- Four of these carry a drone's 29 g camera unit and keep rotor vibration, 137 Hz in hover, out of the picture. The unit should swing below 30 Hz.
- Each joins two level plates, both 1.2 thick with a 4.0 hole on the same vertical axis. The facing sides are 6.0 apart. The camera hangs from the lower plate, so the damper is pulled.
- It must go in by hand, without glue or tools, and stay in when a landing multiplies the weight by four.
- A circuit board's edge stands 3.9 from the axis, between the plates.
- Outdoors, 0 to 40 °C.
- 80,000 a year.

Isolation calls for a very soft spring: 29 g at 23 Hz needs 0.6 N/mm in all, or 0.15 N/mm for each damper. A solid plug would be far too stiff, so this is a hollow ball with 0.5 mm walls. Silicone of about 40 Shore A stays soft in the cold. The stiffness is an estimate to be measured.

The ball is 7.0 mm across, which clears the board by 0.4 mm. At each end a 4.0 mm neck fills the plate's hole, between a shoulder and a head that are both 5.4 mm across. The head tapers, so it can be pulled through and then holds. A landing pulls each damper with 0.029 x 9.81 x 4 / 4 = 0.28 N.

A 3.0 mm bore runs right through. The mould closes round a core there, and the soft ball is blown off it afterwards.

The part in CadQuery (millimetres):

```python
"""Damper."""

import cadquery as cq

WALL = 1.2
DAMPER_H, DAMPER_D, DAMPER_NECK, DAMPER_HEAD = 6.0, 7.0, 4.0, (5.4, 1.0)
DAMPER_WALL, DAMPER_BELLY = 0.5, (1.9, 1.4)  # half height, radius. 0.15 N/mm each in 40 Shore A: the gimbal swings at 23 Hz

bore = DAMPER_NECK / 2 - DAMPER_WALL
neck, head, end, (height, radius) = DAMPER_NECK / 2, DAMPER_HEAD[0] / 2, DAMPER_H / 2, DAMPER_BELLY
belly = DAMPER_D / 2

half = (
    cq.Workplane("XZ")
    .moveTo(belly, 0)
    .lineTo(belly, height - radius)
    .tangentArcPoint((belly - radius, height), relative=False)
    .lineTo(neck, height)
    .lineTo(neck, end - DAMPER_WALL)
    .lineTo(head, end - DAMPER_WALL)
    .lineTo(head, end)
    .lineTo(neck, end)
    .lineTo(neck, end + WALL)
    .lineTo(head, end + WALL)
    .lineTo(head, end + WALL + DAMPER_WALL)
    .lineTo(neck, end + WALL + DAMPER_HEAD[1])
    # the inside, from the mouth of the neck to the belly
    .lineTo(bore, end + WALL + DAMPER_HEAD[1])
    .lineTo(bore, height - DAMPER_WALL)
    .lineTo(belly - radius, height - DAMPER_WALL)
    .tangentArcPoint((belly - DAMPER_WALL, height - radius), relative=False)
    .lineTo(belly - DAMPER_WALL, 0)
    .close()
    .revolve(360, (0, 0), (0, 1))
)
damper = half.mirror("XY", union=True)

result = damper
```
